A servo's 19 mm shaft drives a gear unit through a keyed steel hub, and this piece, under an M6 screw in the shaft's end, keeps the hub from creeping off. The hub's end face is 28 mm across with a 19 mm bore, chamfered 0.5, and stands 0.5 mm past the shaft. Service is from below, with the robot's arm in place: screw and piece must come out through a 26 mm hole in the gear unit. Between the hub's end and the floor round that hole there are 19 mm, which the 6 mm screw head shares. The screw is 16 long and pulls with about 9 kN; the space holds grease. The yearly need is 120.

The piece must bridge a 19 mm bore and still pass a 26 mm hole, so its diameter can only lie between the two. I choose 24: it drops through with 1 mm all round and overlaps the hub's face. After the chamfers the contact ring runs from 20 to 23.4 mm. Less the hub's keyway that is about 106 mm², and 9 kN presses it with 85 MPa, which C45 bears easily.

It is turned from bar, 5 mm thick, with a 6.6 mm bore for the screw. Since the hub stands 0.5 mm past the shaft, the washer pulls on the hub and stays off the shaft, as long as it stays flat. That sets its thickness. The head presses at a radius of 5 mm at most and the hub holds at 10 mm or more, so 9 kN bends the washer across its diameter with at least 9000 x 5 / π = 14.3 N m. In a washer of 3 mm the section there, 17.4 x 3 mm, would have a modulus of 26 mm³, which makes 550 MPa, and C45 bar yields at roughly 300 to 400: the washer would dish and the screw would lose its pull. At 5 mm the modulus is 72 mm³ and the stress at least 200 MPa. If head and hub press evenly over their whole faces, at mean radii of 4.3 and 10.9 mm, the moment is 18.9 N m and the stress 260 MPa, still under the yield, so it stays flat. A washer of 5 mm leaves 8 mm free under the screw's head, and the screw has 10.5 mm in its thread. Edges are broken by 0.3 mm, so that it doesn't catch in the hole on its way out.

The model, in CadQuery:

```python
"""J1 end washer."""

import cadquery as cq

CLEAR = {3: 3.4, 4: 4.5, 5: 5.5, 6: 6.6, 8: 9, 10: 11, 12: 13.5}
FRAME_80 = dict(frame=80, pilot=70, circle=90, bolt=6, shaft=19, shaft_l=35, key=6, key_l=20, key_end=4, end_bolt=6, washer=24)
MOTOR_1 = dict(**FRAME_80, body=83, brake=0)
WASHER_T = 5  # at 3 the screw would dish it into the hub's bore

ring = (
    cq.Workplane("XY")
    .circle(MOTOR_1["washer"] / 2)
    .circle(CLEAR[MOTOR_1["end_bolt"]] / 2)
    .extrude(WASHER_T)
    .edges("%CIRCLE")
    .chamfer(0.3)
)

result = ring
```
